Inside a trumpet valve a piston moves 14 mm and switches the air between passages. This is its outer skin, fixed over a finished core of passages. Datum: valve axis, z toward the button, valve at rest.

- Casing: bore 17 mm H6, with 10.5 mm ports at 180°, z = −9; 270°, −1; and 0°, ±10. Pressing moves the piston toward −z.
- Core: 15.9 mm across, from a seating shoulder at z = −19 to its top face at z = 32.
- The core's 10 mm passages open in pairs: 180°, −9 with 270°, −1; 180°, 5 with 0°, 4; 270°, 13 with 0°, 24.
- An oil film is the only seal, at 7 kPa. The piston must move freely under a 1.7 N spring, so weight counts.
- Breath and water all day; it is taken out often for oiling.
- 800 a year.

Sealing by oil alone asks for a very close, lasting fit. The skin is stainless 304 tube, which stands up to water and rubbing, and it is ground last to 16.985 mm h5. In the H6 casing that leaves 0.015 to 0.034 mm of play.

The bore is 16 mm, 0.1 mm over the core for braze. The wall is therefore only 0.5 mm, and the skin weighs about 8 g.

It runs the core's full 51 mm, from the seating shoulder to the top face. That leaves 5 mm of skin below the lowest port and 3 mm above the highest.

Six 10 mm ports match the core. They are milled after brazing, so skin and passages line up. With 14 mm of travel, a port that has moved off its casing port has 14 − 5 − 5.25 = 3.75 mm of land between them.

The outer end edges have 0.15 mm chamfers, so they do not scrape the honed bore.

The part in CadQuery (millimetres):

```python
"""End piston."""

import math

import cadquery as cq

BOW_R = 10
STROKE, LOW, HIGH = 14, -9, -1  # LOW and HIGH: the ports of the main air path
CASING_BORE = 17
PORTS = {"end": (180, 270, 0), "second": (0, 180, 270), "third": (180, 0, 270)}
PISTON_PLAY = 0.015
PISTON_D, PISTON_BORE, PISTON_FOOT, PISTON_TOP = CASING_BORE - PISTON_PLAY, 16, -19, 32
PASSAGE_D = 10


def port(angle, z):
    """A place on a valve's axis: its z points out through the casing, its x toward the button."""
    a = math.radians(angle)
    return cq.Plane(origin=(0, 0, z), xDir=(0, 0, 1), normal=(math.cos(a), math.sin(a), 0))


def piston_ports(kind):
    """Way and level of the two ports of the open passage, of the passage into the loop, and of the one back."""
    low, high, loop = PORTS[kind]
    return [(low, LOW), (high, HIGH), (low, LOW + STROKE), (loop, STROKE - BOW_R), (high, HIGH + STROKE), (loop, STROKE + BOW_R)]


kind = "end"

piece = (
    cq.Workplane("XY", origin=(0, 0, PISTON_FOOT))
    .circle(PISTON_D / 2)
    .extrude(PISTON_TOP - PISTON_FOOT)
    .faces("<Z or >Z")
    .edges()
    .chamfer(0.15)
    .faces(">Z")
    .workplane()
    .hole(PISTON_BORE)
)
for mouth in piston_ports(kind):
    piece = piece.cut(cq.Workplane(port(*mouth)).circle(PASSAGE_D / 2).extrude(PISTON_D))

result = piece
```
